Inside a sensor, a removable cable spigot pokes through a sloping wall. Your part locks it against 35 N along its axis, and an installer releases it with one finger. It must stay released by itself, and never come loose in the body.

Datum: the spigot's axis at the wall's inner face, which slopes up to the rear at 45°. The spigot has a groove 15 across and 1.7 wide there, then a 17.6 collar. Side walls are about 24.9 apart. On each, a rounded rib (radius 3.5) stands 14 mm up the slope, inward to 11.95 from the middle. Guides leave 1.8 mm over the wall.

The finger comes through a rear wall whose faces are 13.7 and 15.7 behind the datum, in an opening from 18.7 to 51 above it, 17.8 wide. From 33.1 to 48.4 above the datum, a terminal block takes up 11 mm of that width. A shut cover stands 17.2 behind. Mains nearby; -25 to +55 °C; 30,000 yearly.

A fork slides along the slope under the collar. It is 1.5 mm thick, for the 1.7 groove, with a 15.2 mm slot. The collar is free after about 6.5 mm, so 8 mm of stroke leaves a margin.

To stay released it needs springs that survive repeated use: glass-filled polyamide, V0 near mains, moulded flat between two plates. Two arms, 1 mm thick, end in round nubs that reach 12.3 mm from the middle and so ride 0.35 mm over the ribs midway. Over 8 mm of free length that is 1.5 x 1 x 0.35 / 8² = 0.8% strain.

A 6 mm wide tab rises inside the rear wall, steps out through the opening and ends in a lip. Its stem meets the wall after 8 mm, which ends the stroke. Home, the lip is 0.3 mm short of the shut cover, so the clip can't creep out. Drawn, it stops the cover from shutting.

The model, in OpenSCAD:

```openscad
// Entry clip. A fork that slides under the spigot's collar, with two detent springs and a pull tab.
// It is drawn with the sloping wall laid flat: the origin is on the spigot's axis at the wall's inner face,
// y runs up the slope and z along the spigot, into the body.

$fn = 96;

DEPTH = 67;
WALL = 2;
THIN = 1.5;
PLAY = 0.2;
SLACK = 0.3;
BACK = 63.5;  // the housing's rear face, under the cover
SWIVEL = 15;
SOCKET_L = 6;
CLIP_GROOVE_D = 15;
CLIP_W = 24.6;
CLIP_T = 1.5;
CLIP_TIP = -3;
CLIP_BACK = 11;
CLIP_STROKE = 8;
SPRING_T = 1;
SPRING_L = 9;
NUB_R = 1;
SPRING_X = CLIP_W / 2 - NUB_R;
SPRING_ROOT = CLIP_BACK - SPRING_L;
TAB_X = [-8, -2];
TAB_Z = [38.5, 43];  // heights above the housing's base: the pull tab lies in the rear wall's opening, below the terminals
CLIP_SEAT = [DEPTH - SWIVEL - SOCKET_L / sqrt(2), SWIVEL + SOCKET_L / sqrt(2)];  // (y, z) in the housing

half = CLIP_W / 2;
gap = (CLIP_GROOVE_D + PLAY) / 2;
spring = SPRING_X + SPRING_T / 2;
root = SPRING_ROOT;
slit = spring - 2 * SPRING_T;

// A side profile (y, z), drawn out from x0 to x1.
module across(x0, x1) {
    translate([x0, 0, 0])
        rotate([90, 0, 90])
            linear_extrude(x1 - x0)
                children();
}

// The clip's pull tab as (y, z) from the seat: up the rear wall, out through the opening, and up to a lip.
// The shut cover stands just behind the lip, and keeps the clip home.
module tab_profile() {
    stem = BACK - WALL - CLIP_STROKE / sqrt(2) - CLIP_SEAT[0];
    lip = BACK + THIN - SLACK - CLIP_SEAT[0];
    heel = stem;  // the seat slopes at 45 degrees
    bottom = TAB_Z[0] - CLIP_SEAT[1];
    top = TAB_Z[1] - CLIP_SEAT[1];
    path = [[stem - CLIP_T, heel - CLIP_T], [stem, heel], [stem, bottom], [lip, bottom], [lip, top]];
    upper = [for (i = [4:-1:2]) [path[i][0] - CLIP_T, min(path[i][1] + CLIP_T, top)]];
    polygon(concat(path, upper));
}

module half_fork() {
    polygon([
        [0, 0], [gap, 0], [gap, CLIP_TIP + 1], [gap + 0.6, CLIP_TIP], [half, CLIP_TIP],
        [half, root - 1], [spring, root], [spring, CLIP_BACK - NUB_R],
        [spring - SPRING_T, CLIP_BACK - NUB_R], [spring - SPRING_T, root], [slit, root],
        [slit, CLIP_BACK - 3], [slit - 1.5, CLIP_BACK], [0, CLIP_BACK]
    ]);
    translate([SPRING_X, CLIP_BACK - NUB_R])
        circle(NUB_R);
}

module clip() {
    linear_extrude(CLIP_T)
        difference() {
            union() {
                half_fork();
                mirror([1, 0]) half_fork();
            }
            circle(gap);
        }
    rotate([-45, 0, 0])
        across(TAB_X[0], TAB_X[1])
            tab_profile();
}

clip();
```
